On top of a lifting arm's column stands a fixed hollow post, in which the head's spindle turns. Measured down from the post's top end, it takes a seal of 75 x 100 x 10 mm and two taper roller bearings of 65 x 100 x 23, the upper ending 35 down, with 104 between their outer rings; a lock nut 80 across and 14 thick follows and must stay inside. At 167 down lies the top of an 8 mm disc with a 114.6 hole; the post centres the disc and the column's flange under it, which has the same hole, and is held by a 16 mm ring flange of that bore lying on the disc. The head brings an overturning moment of 3.3 kN m. Stop pads pass 61 mm from the axis and strike a lug welded to its side. Indoors, dusty; 40 a year.

The post has to hold two bearings in line and pass 3.3 kN m into a flange, so I turn it from S355, which welds well. The seats are bored after flange and lug are welded on, because welding would pull them out of line.

Outside it is 118 mm, 2 mm inside the pads' path, and steps to 114.3 for the last 29 mm. The ring flange slides on up to that shoulder, and 13 mm stays below it: 8 through the disc and 5 into the column's flange.

Inside, a 100 mm seat of 35 takes seal and upper bearing. A 91 mm neck, 104 long, gives both outer rings a 4.5 mm shoulder. The lower seat is 41 long and hides the nut with 4 mm to spare. The thinnest wall, 7 mm at the foot, bends with 3.3 × 10⁶ / 60,700 = 54 MPa.

CAD program (CadQuery, mm):

```python
"""Slew post, upside down: z = 0 is its top end, and z runs down to its foot."""

import cadquery as cq

EDGE = 0.5  # lead-in on turned corners
COLUMN_D = 114.3
BEARING_OD, BEARING_WIDTH = 100, 23  # T32013
SEAL, SHOULDER, BETWEEN, LENGTH = 10, 91, 104, 180
SEAL_GAP = 2
HOUSING_FIT = 0.025
POST_D, POST_FLANGE_T, POST_SPIGOT_L = 118, 16, 13

# The bore from the seal's end.
first = SEAL + SEAL_GAP + BEARING_WIDTH
seat = BEARING_OD - HOUSING_FIT


def make_slew_post():
    foot = POST_FLANGE_T + POST_SPIGOT_L
    post = (
        cq.Workplane("XY")
        .circle(POST_D / 2)
        .extrude(LENGTH - foot)
        .faces(">Z")
        .workplane()
        .circle(COLUMN_D / 2)
        .extrude(foot)
        .faces(">Z")
        .workplane()
        .cboreHole(SHOULDER, seat, LENGTH - first - BETWEEN)
        .faces("<Z")
        .workplane()
        .hole(seat, first)
    )
    # a lead-in on each proud corner
    return (
        post.edges(cq.selectors.RadiusNthSelector(0))
        .chamfer(EDGE)
        .edges(cq.selectors.RadiusNthSelector(-1))
        .chamfer(EDGE)
        .faces(">Z")
        .edges()
        .chamfer(EDGE)
        .faces("<Z")
        .edges(cq.selectors.RadiusNthSelector(0))
        .chamfer(EDGE)
    )


result = make_slew_post()
```
